Two upright cheeks carry the front castor of a floor-scrubbing robot and the pivots of its brush deck. Design the cheek; both are alike, and 200 are needed a year.

Datum: floor under the drive axle, y rearward, z up.

- Above: a 40 mm square cross tube, y −340 to −300, underside at z 210.
- Below: a castor plate 92 wide, top at z 108, y −418 to −342. The cheeks' outer faces are flush with its sides.
- Two 10 mm pivot pins at y −282, z 152 and 222, pass through both cheeks. Links swing on the outer faces.
- A 4 mm shelf, underside at z 180, is joined to the outer face and front edge near y −388.
- Behind y −320 the deck rises to z 130.
- Load on the pair: 1,000 N up and 300 N sideways at the castor's tread, which lies up to 26 mm ahead of or behind the castor plate's middle.
- Wet floor, detergent splash.

Everything this plate joins lies in one plane, so it is a flat laser-cut blank, welded in place and painted. I choose 5 mm S235.

The side force settles the thickness. Each cheek takes 150 N and bends between castor plate and tube, 102 mm apart: 150 × 51 / (42 × 5² / 6) = 44 MPa at the foot, which is 42 mm long. The upright load adds less than 20 MPa, even with the tread 39 mm ahead of the foot's middle.

At the top, the plate reaches 28 mm up both sides of the tube, so that the weld runs round three faces. This notch is 41 mm wide, with 0.5 mm of play on each side: a 40 mm tube may measure 40.5 mm, and wouldn't go into a notch of 40 mm. Behind the foot the lower edge steps up to z 136, 6 mm above the raised deck. The finished pivot holes have 11 mm of steel round them. They are reamed in line through both cheeks after welding, because weld shrinkage would otherwise put them out of line and bind the pins. Cut at their full 10 mm, they would leave the reamer nothing to cut: so the laser cuts them at 9 mm, and after welding they are drilled out and reamed to 10 mm.

The part in CadQuery (millimetres):

```python
"""Nose cheek."""

import cadquery as cq

TUBE = 40
NOTCH_PLAY = 0.5  # on each side of the tube, which may measure 40.5
FRAME_Z = 210
RAIL_Y = (-300, 240)
CHEEK_X, CHEEK_T, CHEEK_FRONT = 46, 5, -388
FRONT_CASTOR_Y = -380
CASTOR_H = 100
SHOE = (2 * CHEEK_X, 76, 8)
SHOE_TOP = CASTOR_H + SHOE[2]
PIVOT_HOLE = 9  # drilled out and reamed to 10 in line, after welding
DECK_PIVOT_Y, DECK_PIVOT_Z = -282, (152, 222)  # on the frame


def side_plate(points, t, holes=()):
    """A flat plate from x = 0 to t, drawn in y and z; holes are (diameter, y, z).

    A third number in a point rounds that corner.
    """
    plate = cq.Workplane("YZ").polyline([p[:2] for p in points]).close().extrude(t)
    for y, z, radius in (p for p in points if len(p) == 3):
        plate = plate.edges(cq.selectors.NearestToPointSelector((t / 2, y, z))).fillet(radius)
    for d, y, z in holes:
        plate = plate.cut(cq.Workplane("YZ").center(y, z).circle(d / 2).extrude(t))
    return plate


def make_nose_cheek():
    heel, back, (low, high) = FRONT_CASTOR_Y + SHOE[1] / 2 - 4, DECK_PIVOT_Y + 16, DECK_PIVOT_Z
    notch_front, notch_back = RAIL_Y[0] - TUBE - NOTCH_PLAY, RAIL_Y[0] + NOTCH_PLAY
    rim = [(CHEEK_FRONT, SHOE_TOP), (heel, SHOE_TOP), (heel, low - 16, 4), (back, low - 16, 12), (back, high + 16, 12), (notch_back, high + 16), (notch_back, FRAME_Z),
           (notch_front, FRAME_Z), (notch_front, high + 16), (CHEEK_FRONT + 30, high + 16, 8), (CHEEK_FRONT, FRAME_Z - 10, 8)]
    return side_plate(rim, CHEEK_T, [(PIVOT_HOLE, DECK_PIVOT_Y, z) for z in DECK_PIVOT_Z])


result = make_nose_cheek()
```
